Design the ring that squeezes a slit titanium sleeve onto the 30 mm thigh tube of an artificial leg. The sleeve measures 33.96 mm outside and has a 2 mm wall. It is straight for 28 mm from its open end, and one slit, 1.6 mm wide, runs 21 mm in from that end. The grip must hold 50 N·m of twist between sleeve and tube by friction alone, and a fitter opens and closes it often with a hand key. Trousers slide over it. Each leg has two, so plan for 400 a year.

Twist sets the clamping force. At the tube's 15 mm radius, 50 N·m is 3.3 kN of friction. With a coefficient of 0.15 that takes 22 kN of total pressure, or 22 / 2π = 3.5 kN of pull in the ring. One M5 screw at 6 N·m gives about 6 kN.

The ring is 13 mm wide and 2.5 mm thick, so 6 kN makes about 190 MPa. Aluminium 7075-T6 yields near 500 MPa and weighs little. Its width stays well within the sleeve's slit, where the sleeve can close.

The lug is 16 mm across with a 3.2 mm slit. One half has a clearance hole and the other a thread, so there is no nut to lose. The slit is wide enough not to shut before the sleeve grips.

The collar is milled from a block, and the lug is rounded, drilled and tapped from the side. Edges of 1 mm radius and the round lug spare the cloth. The radius runs on round the rims of the lug's end, and the slit's outer edges have a chamfer of 0.3 mm. Rounding the end and cutting the slit would otherwise leave these edges sharp, up to a right angle, where trousers slide.

The part in CadQuery (millimetres):

```python
"""Clamp collar."""

import math
import cadquery as cq

LEAD_IN = 0.3
LUG_W = 16
CLAMP_D = 34
COLLAR_D, COLLAR_W, COLLAR_LUG_X, COLLAR_SCREW_X, COLLAR_SLIT = 39, 13, -30, -23.5, 3.2
COLLAR_EDGE, LUG_END_X = 1, COLLAR_SCREW_X + 0.5  # the radius that spares the cloth, and where the lug's round end begins

# The ring's outline with the lug of its pinch screw on -x
r, root = COLLAR_D / 2, 3.3
y, z = LUG_W / 2, COLLAR_W / 2
root_y = y + root
root_x = -math.sqrt((r + root + 0.01) ** 2 - root_y**2)
angle = math.atan2(root_y, root_x) - math.acos((r + root) / (r + root + 0.01))
ring_end = (r * math.cos(angle), r * math.sin(angle))
root_end = (root_x - root * math.cos(angle), root_y - root * math.sin(angle))

collar = (
    cq.Workplane("XY")
    .moveTo(LUG_END_X, -y)
    .lineTo(root_x, -y)
    .tangentArcPoint((root_end[0], -root_end[1]), relative=False)
    .lineTo(ring_end[0], -ring_end[1])
    .threePointArc((r, 0), ring_end)
    .lineTo(*root_end)
    .tangentArcPoint((root_x, y), relative=False)
    .lineTo(LUG_END_X, y)
    .close()
    .extrude(COLLAR_W / 2, both=True)
    .faces("|Z")
    .edges("not <X")
    .fillet(COLLAR_EDGE)
)

# Half of the lug's section, with its rounded edges; half a turn makes the round end
lug_end = (
    cq.Workplane("YZ", origin=(LUG_END_X, 0, 0))
    .moveTo(-y, 0)
    .lineTo(-y, COLLAR_EDGE - z)
    .tangentArcPoint((COLLAR_EDGE - y, -z), relative=False)
    .lineTo(y - COLLAR_EDGE, -z)
    .tangentArcPoint((y, COLLAR_EDGE - z), relative=False)
    .lineTo(y, 0)
    .close()
    .revolve(180, (0, 0), (1, 0))
)
collar = collar.union(lug_end)

# The bore, chamfered at both mouths
collar = collar.cut(cq.Workplane("XY").circle(CLAMP_D / 2).extrude(COLLAR_W, both=True))
collar = (
    collar.edges("%CIRCLE")
    .filter(lambda e: abs(e.radius() - CLAMP_D / 2) < 1e-3)
    .chamfer(LEAD_IN)
)

# A clearance hole in one half of the slit lug, a thread in the other half
screw = cq.Workplane("XZ", origin=(COLLAR_SCREW_X, 0, 0))
collar = collar.cut(screw.circle(5.3 / 2).extrude(LUG_W / 2 + 1))
collar = collar.cut(screw.circle(5 / 2).extrude(-(LUG_W / 2 + 1)))

# The slit
collar = collar.cut(
    cq.Workplane("XY").box(1 - COLLAR_LUG_X, COLLAR_SLIT, 2 * COLLAR_W, centered=(False, True, True))
    .translate((COLLAR_LUG_X - 1, 0, 0))
)


def slit_vee(s):
    """The vee that chamfers the slit's outer edges, on the face toward s * z."""
    y, z = COLLAR_SLIT / 2 + LEAD_IN, COLLAR_W / 2
    return (
        cq.Workplane("YZ", origin=(LUG_END_X, 0, 0))
        .polyline([(0, s * (z - y)), (s * (y + 1), s * (z + 1)), (-s * (y + 1), s * (z + 1))])
        .close()
    )


for s in (1, -1):
    collar = collar.cut(slit_vee(s).extrude(8))  # along both faces, into the bore
collar = collar.cut(slit_vee(-1).revolve(180, (0, 0), (1, 0)))  # and round the end

result = collar
```
